One seal pattern serves three places in a pneumatic module: two on a piston and one on a turning shaft collar. That makes 4,500 a year.

- It lies in an outside groove with a Ø32 floor, 4.5 mm wide. The lands beside the groove are Ø39.2 and in one piece, so the seal has to stretch over them.
- It seals against a smooth Ø40 aluminium bore.
- On the piston it slides 125 mm at 500 mm/s, and turns through 240° with the rod. On the collar it turns through 240°.
- Each seal holds up to 8 bar from one side only, and must also close at low pressure.
- Friction has to stay low: all the seals on the sliding rod, the two piston seals among them, may cost about 30 N.
- Greased at assembly, then dry filtered air.

Since pressure comes from one side, a U-cup fits: air enters its open end and spreads the lips, so they press hard only when there is something to hold. At rest each lip is moulded 0.25 mm past the surface it seals on, inside and out, which closes it at low pressure.

The cup is 4 mm high, so it has 0.5 mm of freedom in the groove and air can reach its mouth. The sealing edges lie 0.5 mm below the open end, on lips that thin to 0.7 mm at that end. The foot of the heel stays 0.2 mm short of the bore. From there the outer wall slants outward and meets the bore 1.6 mm up, so the top 0.4 mm of the solid heel rubs lightly along with the lip.

Going over the lands stretches the heel from Ø32.2 to Ø39.2, by 22%, which polyurethane of 80 Shore A takes and recovers from. It is injection moulded, with the mould parting at the lips' edges, so that no flash lies behind them. Any flash stands on the sealing edges themselves, where it could leak, so it must be trimmed off before the seal is fitted. The 30 N is still to be tested.

The part in OpenSCAD (millimetres):

```openscad
// Lip seal.

$fn = 192;

BORE = 40;
SQUEEZE = 0.25;
LIP_SEAL_ID = 32;
LIP_SEAL_H = 4;

LIP_AT = 0.5;  // a lip's edge lies this far under the seal's open end

// Outline of a U-cup from its inner heel round to its outer heel; it opens to +Z.
module u_cup(inside, outside, height) {
    a = inside / 2;
    b = outside / 2;
    lip = height - LIP_AT;
    mid = (a + b) / 2;
    polygon([
        [a + 0.1, 0], [a - SQUEEZE, lip], [a + 0.1, height], [a + 0.8, height],
        [mid - 0.4, height / 2], [mid + 0.4, height / 2],
        [b - 0.8, height], [b - 0.1, height], [b + SQUEEZE, lip], [b - 0.2, 0]
    ]);
}

rotate_extrude()
    u_cup(LIP_SEAL_ID, BORE, LIP_SEAL_H);
```
